An infrared sensor has to tell how far the thumb of a robot hand has swung. It looks at the rim of the thumb's drive pinion and measures brightness, so the rim needs a graded target.

The rim is a cylinder of 11.4 mm diameter and 3.6 mm length. A raised lobe takes up 80° of it and must stay uncovered. Between the ends of its travel, including what an overload clutch can add, the pinion turns 211°. Seen from the pinion's toothed end, the part of the rim that passes the sensor starts 20° clockwise of the lobe and runs on clockwise. The sensor sees a spot about 1.5 mm across, and the pinion may shift a few tenths along its axis. The target turns with the pinion and must not catch on anything. Ten are needed a year.

PET film, 0.2 mm thick, takes an even graded coat and adds almost nothing to the rim. It is cut by laser and bent round a warm form to a 5.7 mm inner radius, so it lies on the rim without springing open. Glue holds it there, so that it turns with the pinion.

The arc is 230°. That covers the 211° of travel and leaves 9.5° at each end, about 1 mm along the film, so the 1.5 mm spot never looks past an edge. The lobe leaves 280° free, so the strip fits beside it. It does not lie in the middle of that space: seen from the toothed end, it starts 10° clockwise of the lobe, and 40° stay bare at its other end. It must be glued within 2° of this place, as the spot has only 0.2 mm to spare at the ends.

The width is 3 mm on a rim of 3.6 mm. The spot then has about 0.7 mm to spare on either side, and a shift along the axis stays on the film. The shading runs only along the length, with one tone across the width, so such a shift does not read as a turn.

The model, in CadQuery:

```python
"""Thumb strip."""

import math

import cadquery as cq

FILM_T = 0.2
DISC_R = 5.7
BAND_W = 3.0
THUMB_BAND_ARC = 230


def polar(r, angle):
    """The point at radius r in the direction angle, in degrees."""
    a = math.radians(angle)
    return (r * math.cos(a), r * math.sin(a))


def sector(r0, r1, middle, arc):
    """An outline between two radii, spread evenly about the direction middle."""
    start, end = middle - arc / 2, middle + arc / 2
    return (
        cq.Workplane("XY")
        .moveTo(*polar(r0, start))
        .lineTo(*polar(r1, start))
        .threePointArc(polar(r1, middle), polar(r1, end))
        .lineTo(*polar(r0, end))
        .threePointArc(polar(r0, middle), polar(r0, start))
        .close()
    )


radius = DISC_R
width = BAND_W
arc = THUMB_BAND_ARC

result = sector(radius, radius + FILM_T, 180, arc).extrude(width)
```
